Background: an endless toothed belt, 9 mm wide, drives a carriage, and this part ties the carriage to one run of it. A robot has three such axes, so 900 are needed a year. Axes: x along the belt, y across it from the plane midway between its two runs, z from the motor's face.

Requirements:
- The run to be gripped lies at z 11.35 to 20.35, its smooth back at y 12.2, its teeth inward.
- A loose grooved jaw, 34 long, 9 high and 3.6 thick, bears on the teeth; it is pressed at x ±10.5, z 15.85.
- The carriage's face is at z 23, with M3 screws at x ±15, y 3.9.
- A 1 mm switch flag, centred on y 0, is held by M3 at x ±3.5, z 16.
- Belt pull up to 100 N. The belt cannot be opened.
- Keep within z above 9, as the clamp passes over the end switches, and y below 15, where the X axis has its guide blocks.

Since the belt is a closed loop, the clamp has to straddle it from one side. I mill a block 36 x 14.2 x 13.5 mm from 6061-T6 with a channel 5 mm wide, open away from the carriage, that takes belt and jaw together.

Two M3 set screws go through the 6.7 mm inner wall and press the jaw and the belt against the outer wall. At 0.15 N m each gives about 0.15 / (0.2 x 0.003) = 250 N, so 500 N in all against a pull of 100 N, and the teeth lock as well.

The outer wall is 2.5 mm thick and hangs from the roof, 4.65 mm above the belt's middle. Its bending stress is 500 x 4.65 / (36 x 2.5² / 6) = 62 MPa, well within the alloy. The inner face lies at y 0.5, which centres the flag. Two blind M3 threads in the top take the carriage's screws.

The part in build123d (millimetres):

```python
"""Belt clamp. It straddles the belt; two set screws, at 0.15 N m, press the toothed jaw and the belt against its outer wall with 500 N."""

from build123d import *

BACK = (0, 1, 0)
DOWN = (0, 0, -1)
BOTH = (-1, 1)
CUT = Mode.SUBTRACT
PITCH = {3: 0.5, 4: 0.7, 5: 0.8, 8: 1.25}  # ISO coarse threads
TAP_DRILL = {3: 2.5, 4: 3.3, 5: 4.2, 8: 6.8}
BELT_Z = 15.85
RIDER_Z = 23
CLAMP_L, CLAMP_Y, CLAMP_Z, CLAMP_SLOT, CLAMP_ROOF = 36, (0.5, 14.7), 9.5, (7.2, 12.2), 20.5
JAW_SCREWS = [(s * 10.5, BELT_Z) for s in BOTH]
CLAMP_SCREWS = [(s * 15, 3.9) for s in BOTH]
FLAG_SCREWS = [(s * 3.5, 16) for s in BOTH]


def block(x0, x1, y0, y1, z0, z1, mode=Mode.ADD):
    with Locations(((x0 + x1) / 2, (y0 + y1) / 2, (z0 + z1) / 2)):
        Box(abs(x1 - x0), abs(y1 - y0), abs(z1 - z0), mode=mode)


def facing(way, points):
    return [Plane(origin=p, z_dir=way).location for p in points]


def boss(way, points, d, length, mode=Mode.ADD):
    with Locations(*facing(way, points)):
        Cylinder(d / 2, length, align=(Align.CENTER, Align.CENTER, Align.MIN), mode=mode)


def drilled(way, points, d, depth):
    boss(way, points, d, depth, CUT)


def tapped(way, points, m, depth, blind=False):
    drilled(way, points, m, depth)
    if blind:
        drilled(way, points, TAP_DRILL[m], depth + 2 * PITCH[m])


with BuildPart() as clamp:
    block(-CLAMP_L / 2, CLAMP_L / 2, *CLAMP_Y, CLAMP_Z, RIDER_Z)
    block(-CLAMP_L / 2, CLAMP_L / 2, *CLAMP_SLOT, CLAMP_Z, CLAMP_ROOF, CUT)
    tapped(DOWN, [(x, y, RIDER_Z) for x, y in CLAMP_SCREWS], 3, 7, blind=True)
    tapped(BACK, [(x, CLAMP_Y[0], z) for x, z in FLAG_SCREWS + JAW_SCREWS], 3, CLAMP_SLOT[0] - CLAMP_Y[0])

result = clamp.part
```
